- **Needed:** a small carrier for the air jet that blows the leading screw off a vibrating track into its nest.
- **Datum:** the axis of one M3 thread in the track is x = 0, with x pointing away from the nest. The groove's centre line is y = 0, and the thread lies at y = 9. The top of the track's cover strip is z = 0.
- **Seat:** the strip's flat top, from y = 1.5 to 16.
- **Jet tube:** stainless, 3 mm outside and 2 mm inside. It runs straight along x from −66 to 32, with its axis at y = −0.5, z = 3. Its bent tip ends at x = −78.
- **Adjustment:** the tip must move at least 10 mm toward the nest and 4 mm back.
- **Room:** neighbouring screw heads stand at x = ±66, y = 9.
- **Load:** the track shakes 0.3 mm each way at 100 Hz.
- **Place and number:** dry workshop, 120 a year.

One flat plate does the job: it spans from the thread to the tube and slides along the track.

- **Thickness:** 1.5 mm. The tube's underside is at z = 1.5, so it lies directly on the plate.
- **Outline:** 32 × 22 mm with 2 mm corners. The front edge is at y = −3, 1 mm past the tube, which leaves a ledge for solder along the tube.
- **Slot:** 3.4 mm wide, with end centres at x = −5 and 12. The jet can go 12 mm toward the nest and 5 mm back. At least 5 mm of plate remains beyond each end of the slot.
- **One screw:** plate and tube weigh about 11 g. At 0.3 mm × 628² = 118 m/s² they pull with 1.3 N, which the friction under one tightened M3 screw holds easily.
- **Material:** stainless 304, like the tube, so the two can be silver-soldered by torch. The plate is laser-cut and tumbled, and left bare because paint would burn at the joint.

CAD program (build123d, mm):

```python
"""Right jet plate."""

import math
from build123d import *

HOME = Location()
CUT = Mode.SUBTRACT
SIDES = {"left": -1, "right": 1}


def mid(span):
    return sum(span) / 2


def sided(side, values):
    return sorted(SIDES[side] * v for v in values)


CLEARANCE = {3: 3.4, 4: 4.5, 5: 5.5, 6: 6.6, 8: 9, 10: 11}
SHEET_T = 1.5
TRACK_SCREW_Y = 9
JET_PLATE_X, JET_PLATE_Y, JET_SLOT = (-12, 20), (-3, 19), (-5, 12)  # x is counted outward from the strip screw that holds it


def outline(corners):
    """A sketch through corners (u, v) or (u, v, radius)."""
    turning = sum(a[0] * b[1] - a[1] * b[0] for a, b in zip(corners, [*corners[1:], corners[0]]))
    with BuildSketch() as sketch:
        Polygon(*(c[:2] for c in (corners if turning > 0 else corners[::-1])), align=None)
        for u, v, radius in (c for c in corners if len(c) == 3):
            fillet(sketch.vertices().sort_by_distance((u, v, 0))[0], radius)
    return sketch.sketch


def oblong(us, vs, radius=0):
    return outline([(u, v, radius) if radius else (u, v) for u, v in ((us[0], vs[0]), (us[1], vs[0]), (us[1], vs[1]), (us[0], vs[1]))])


def slot(a, b, width):
    with BuildSketch() as sketch:
        with Locations((mid((a[0], b[0])), mid((a[1], b[1])))):
            SlotCenterToCenter(math.dist(a, b), width, rotation=math.degrees(math.atan2(b[1] - a[1], b[0] - a[0])))
    return sketch.sketch


def pad(sketch, axis, span, mode=Mode.ADD, at=HOME):
    """Extrudes a sketch over a span of the axis. Its u, v are y, z along "x"; x, z along "y"; x, y along "z"."""
    plane = {"x": Plane.YZ.offset(min(span)), "y": Plane.XZ.offset(-max(span)), "z": Plane.XY.offset(min(span))}[axis]
    place = at * plane.location
    extrude(place * sketch, amount=abs(span[1] - span[0]), dir=Plane(place).z_dir, mode=mode)


side = "right"

zs = (0, SHEET_T)
with BuildPart() as part:
    pad(oblong(sided(side, JET_PLATE_X), JET_PLATE_Y, 2), "z", zs)
    pad(slot(*((x, TRACK_SCREW_Y) for x in sided(side, JET_SLOT)), CLEARANCE[3]), "z", zs, CUT)

result = part.part
```
